- Job: the base of a clip-on wheelchair drive. It joins two hub-motor axles to two sprung posts and carries the control board.
- Datum: the axle line, midway between the wheels; x sideways, y rearward, z up.
- Axles: 20 mm, flats 17 apart above and below, from x = ±90 to ±131. Each takes 25 N m of torque and 330 N of wheel load at x = ±216.
- Posts: feet 37.6 mm, at x = ±80, leaning 7° rearward through y = 64.5 at z = 0, ending 34 below that along the post. Each brings 280 N and up to about 60 N m, and an M6 rod anchored under it.
- Board: four M3 points at x = ±53, y = 32 and -50, z = -38. Its heat goes into the chassis through two pads, 16 × 56 × 1.5, under it at x = ±33, y = -13.
- Belly cover: M5 from below at (±78, 0) and (±30, 58), seats at z = -47.
- Wheel guards: flush at x = ±131, two M4 each, 28 apart and 33 below the axle, tipped 4° about it, rear end up.
- Rain gets in.
- 600 a year.

The posts and axles need deep, stiff seats, but the rest can be thin. Milled from solid, the 262 × 154 × 55 mm envelope is a 6 kg block that mostly becomes chips. At 600 a year a gravity die pays, and A356 can be hardened afterwards.

A 5 mm floor with ribs ties everything together. Each axle lies in two towers 28 mm apart. The wheel load puts 330 × 91.5 / 28 = 1.1 kN on the inner tower and 1.4 kN on the outer one. The tower tops stop 0.5 mm below the axle's upper flat, so a clamp laid across pinches the axle. Both axle seats are milled in one cut, which keeps them in line.

The post sockets are cored, then bored to 37.54 mm, 0.06 under the post, for a press fit about 38 mm long. Walls have 1.5° of draft. The towers and board bosses are cast with stock and faced. Ten 6 mm holes drain the floor. Six serve the board's bay and the gaps between the towers. The ribs close off four more bays, one inboard of each inner tower and one in front of each post socket, and without a drain rain would stand 12 mm deep in them. So each has its own hole, at (±84, 10) and (±80, 28).

The model, in CadQuery:

```python
"""Chassis. Here z = 0 is the ground, and the axle line lies at z = 100."""

import math
import cadquery as cq

AXLE_Z, TRACK = 100, 432
POST_X, POST_Y, POST_LEAN = 80, 64.5, 7  # the posts' plane passes the axle's height POST_Y behind it
FENDER_TIP = 4  # the fenders sit higher at the back
AXLE_D = 20
AXLE_FLATS = 17
FLATS_END = -85
FENDER_SCREWS = [(14, -33), (-14, -33)]
BELLY_SCREWS = [(78, 0), (-78, 0), (30, 58), (-30, 58)]
FLOOR_Z, FLOOR_T, CAST_DRAFT = 53, 5, 1.5
TOWER_X, TOWER_T, TOWER_HALF, TOWER_Z, CLAMP_SCREW_Y = (96.5, 124.5), 13, 22, 108, 16
TOWER_END = TOWER_X[1] + TOWER_T / 2
SOCKET_Y, SOCKET_Z = 63, 104
FLOOR_DRAIN_D, FLOOR_DRAINS = 6, [(s * x, y) for s in (1, -1) for x, y in ((18, -50), (18, 34), (110.5, 0), (84, 10), (80, 28))]  # in the board's bay, between the towers, inboard of them and in front of the posts
BOARD_AT = (0, -9, 62)
BOARD_SCREW = (53, 41)
PAD_AT, PAD_SIZE = (33, -4), (16, 56, 1.5)
POST_FOOT = -34
POST_SEAT = 37.6
POST_PRESS = 0.06  # the posts are pressed into the chassis
PITCH = {2: 0.4, 3: 0.5, 4: 0.7, 5: 0.8, 6: 1}
SIDES = (1, -1)  # right, left
WHEELS = [cq.Location(cq.Plane(origin=(s * TRACK / 2, 0, AXLE_Z), xDir=(0, s, 0), normal=(s, 0, 0))) for s in SIDES]
FENDERS = [wheel * cq.Location((0, 0, 0), (0, 0, 1), s * FENDER_TIP) for wheel, s in zip(WHEELS, SIDES)]
FORK = cq.Location((0, POST_Y, AXLE_Z), (1, 0, 0), -POST_LEAN)
POSTS = [FORK * cq.Location((s * POST_X, 0, 0)) for s in SIDES]
FLIP = cq.Location((0, 0, 0), (0, 1, 0), 180)
BASE = (True, True, False)


def both(half):
    """A symmetric outline from its right half."""
    return half + [(-p[0], *p[1:]) for p in reversed(half) if p[0]]


def tan(degrees):
    return math.tan(math.radians(degrees))


def placed(solid, places):
    """Copies of a solid at the given locations."""
    return cq.Workplane("XY").newObject([solid.moved(place) for place in places])


def bored(steps):
    """A hole from the origin downward, given as radii and depths."""
    points = [(0, 0), *((r, -depth) for r, depth in steps if (r, depth) != (0, 0))]
    return cq.Workplane("XZ").polyline(points).close().revolve(360, (0, 0), (0, 1)).val()


def drilled(d, depth):
    return bored([(d / 2, 0), (d / 2, depth), (0, depth + 0.3 * d)])


def tapped(d, depth, spare=3):
    """Drilled some pitches past the thread."""
    core, deep = d - PITCH[d], depth + spare * PITCH[d]
    return bored([(d / 2, 0), (d / 2, depth), (core / 2, depth), (core / 2, deep), (0, deep + 0.3 * core)])


# x, y, corner radius
CHASSIS_PLAN = both([(70, -63, 8), (70, -TOWER_HALF - 3, 5), (TOWER_END + 4, -TOWER_HALF - 3, 2), (TOWER_END + 4, TOWER_HALF + 3, 2), (105.5, TOWER_HALF + 3, 5), (105.5, 91, 25), (54.5, 91, 20), (54.5, 67, 3)])
BOARD_SCREWS = [(BOARD_AT[0] + i * BOARD_SCREW[0], BOARD_AT[1] + j * BOARD_SCREW[1]) for i in SIDES for j in SIDES]
CLAMP_SCREWS = [(x, y) for x in TOWER_X for y in (CLAMP_SCREW_Y, -CLAMP_SCREW_Y)]
SOCKET_CORE = (15, 70)  # radius and floor of the cored pocket that the post's bore starts from
RIBS = [(66, -7, 5, 106, 70), (0, -59.5, 132, 5, 65), (0, 45, 128, 7, 78), (96.5, 31, 7, 26, 92), (96, 18, 60, 6, 82), (96, -18, 60, 6, 82)]  # x, y, length, width, top


def chassis_casting():
    """The casting, with its towers, bosses and pads."""
    spread = 2 * (TOWER_Z - FLOOR_Z) * tan(CAST_DRAFT)
    lumps = [(*rib, 1.5) for rib in RIBS]
    lumps += [(x + more / 2, 0, TOWER_T + more + spread, 2 * TOWER_HALF + spread, TOWER_Z, 4.5) for x, more in zip(TOWER_X, (0, 1.5))]
    lumps += [(POST_X, SOCKET_Y, 47 + spread, 52 + spread, SOCKET_Z, 24)]
    lumps += [(BOARD_AT[0] + PAD_AT[0], BOARD_AT[1] + PAD_AT[1], PAD_SIZE[0] + 2, PAD_SIZE[1] + 2, BOARD_AT[2] - PAD_SIZE[2], 3)]

    plan = cq.Sketch().face(cq.Wire.makePolygon([cq.Vector(x, y, 0) for x, y, _ in CHASSIS_PLAN], close=True))
    for x, y, r in CHASSIS_PLAN:
        plan = plan.reset().vertices(cq.selectors.NearestToPointSelector((x, y, 0))).fillet(r)
    plan = plan.reset()
    casting = cq.Workplane("XY", origin=(0, 0, FLOOR_Z)).placeSketch(plan).extrude(FLOOR_T, taper=CAST_DRAFT)

    for x, y, length, width, top, corner in lumps:
        casting = casting.union(
            cq.Workplane("XY", origin=(0, 0, FLOOR_Z + 1))
            .pushPoints([(x, y), (-x, y)] if x else [(0, y)])
            .placeSketch(cq.Sketch().rect(length, width).vertices().fillet(corner).reset())
            .extrude(top - FLOOR_Z - 1, taper=CAST_DRAFT)
        )
    for places, r, top in ((BOARD_SCREWS, 3.7, BOARD_AT[2]), (BELLY_SCREWS, 6, 69)):
        boss = cq.Solid.makeCone(r + (top - FLOOR_Z) * tan(3), r, top - FLOOR_Z - 1)
        casting = casting.union(placed(boss, [cq.Location((x, y, FLOOR_Z + 1)) for x, y in places]))
    core = cq.Solid.makeCone(SOCKET_CORE[0], SOCKET_CORE[0] + 1, SOCKET_Z - SOCKET_CORE[1])
    return casting.cut(placed(core, [cq.Location((s * POST_X, SOCKET_Y, SOCKET_CORE[1])) for s in SIDES]))


chassis = chassis_casting()
chassis = chassis.cut(
    cq.Workplane("XY", origin=(0, 0, FLOOR_Z))
    .pushPoints([(s * (TOWER_END + 5), 0) for s in SIDES])
    .box(10, 60, 60, centered=BASE)
)
chassis = chassis.cut(
    cq.Workplane("XY", origin=(0, 0, AXLE_Z - AXLE_FLATS / 2))
    .box(2 * TOWER_END, AXLE_D + 0.04, AXLE_D, centered=BASE)
)  # both axle seats in one cut
chassis = chassis.cut(placed(tapped(6, 14), [cq.Location((s * x, y, TOWER_Z)) for s in SIDES for x, y in CLAMP_SCREWS]))
chassis = chassis.cut(placed(tapped(3, BOARD_AT[2] - FLOOR_Z), [cq.Location((x, y, BOARD_AT[2])) for x, y in BOARD_SCREWS]))
chassis = chassis.cut(placed(tapped(5, 11), [cq.Location((x, y, FLOOR_Z)) * FLIP for x, y in BELLY_SCREWS]))
chassis = chassis.cut(placed(tapped(4, 11.1, 1.6), [fender * cq.Location((x, y, FLATS_END)) for fender in FENDERS for x, y in FENDER_SCREWS]))
post_feet = [post * cq.Location((0, 0, POST_FOOT)) for post in POSTS]
chassis = chassis.cut(placed(cq.Solid.makeCylinder((POST_SEAT - POST_PRESS) / 2, 50), post_feet))
chassis = chassis.cut(placed(tapped(6, 15), post_feet))
chassis = chassis.cut(placed(drilled(FLOOR_DRAIN_D, FLOOR_T + 0.6), [cq.Location((x, y, FLOOR_Z)) * FLIP for x, y in FLOOR_DRAINS]))

result = chassis
```
